- Seals a removable 450 x 270 steel plate against a vehicle's side wall. Mud and hose water outside, chain drive inside.
- Datum: the axle that passes through the plate; x toward the vehicle's end, y up.
- The plate covers x -165 to 285, y -110 to 160.
- The wall's opening is two merged windows: x -98 to 155, y -97 to 100, corners 60; and x -143 to 230, y -55 to 118, corners 30.
- Five nut heads, 19 across and 2 high, stand on the wall at (183, -78), (183, 138), (253, 30), (-125, -78) and (-125, 138). The plate is bolted down to them.
- Two 10 mm dowels at (-65, 138) and (135, 138).
- The plate comes off for axle repairs. 200 a year.

Laser-cut plate on a welded wall is never quite flat, so the seal has to be soft. I choose closed-cell foam, which doesn't soak up water, and cut it from 3 mm sheet.

The nut heads hold the plate 2 mm off the wall. The foam is therefore squeezed by a third however hard the bolts are tightened. Its five 19 mm holes let the heads through to meet the plate metal to metal.

The outline follows the plate and the inside follows the opening, to keep the sealing land as broad as possible. The narrowest strips are 10.5 mm below the upper nut at x 183, 11.9 mm between the other upper nut and the opening's rounded corner, 12.5 mm above both, and 13 mm along the bottom. One piece all round leaves no joints to leak. Glued to the wall, it stays in place when the plate comes off.

The model, in build123d:

```python
"""Plate gasket. Origin on the axle; seals the opening behind an axle plate."""

from build123d import *

HALF_L = 680
BELLY_Z = 190
DECK_Z = 460
GASKET_T = 3
HULL_NUT_HEAD = 19
AXLE_Y = 395
AXLE_Z = 300
PLATE_FROM = 230
PLATE_BOLTS = [(578, 222), (578, 438), (648, 330), (270, 222), (270, 438)]
DOWEL_D = 10
DOWELS = [(330, 438), (530, 438)]
WINDOWS = [(297, 550, 203, 400, 60), (252, 625, 245, 418, 30)]  # two windows that merge into one opening: from and to along the vehicle, from its middle; from and to in height, from the ground; corner radius


def about(centre, points):
    return [(centre[0] + x, centre[1] + y) for x, y in points]


def cut_circles(points, d):
    """Round holes in the open sketch."""
    with Locations(*points):
        Circle(d / 2, mode=Mode.SUBTRACT)


def cut_window(x0, x1, y0, y1, r):
    with Locations(((x0 + x1) / 2, (y0 + y1) / 2)):
        RectangleRounded(abs(x1 - x0), abs(y1 - y0), r, mode=Mode.SUBTRACT)


with BuildPart() as gasket:
    with BuildSketch():
        with Locations(((PLATE_FROM + HALF_L) / 2 - AXLE_Y, (BELLY_Z + DECK_Z) / 2 - AXLE_Z)):
            RectangleRounded(HALF_L - PLATE_FROM, DECK_Z - BELLY_Z, 8)
        for y0, y1, z0, z1, r in WINDOWS:
            cut_window(y0 - AXLE_Y, y1 - AXLE_Y, z0 - AXLE_Z, z1 - AXLE_Z, r)
        cut_circles(about((-AXLE_Y, -AXLE_Z), PLATE_BOLTS), HULL_NUT_HEAD)
        cut_circles(about((-AXLE_Y, -AXLE_Z), DOWELS), DOWEL_D)
    extrude(amount=GASKET_T)

result = gasket.part
```
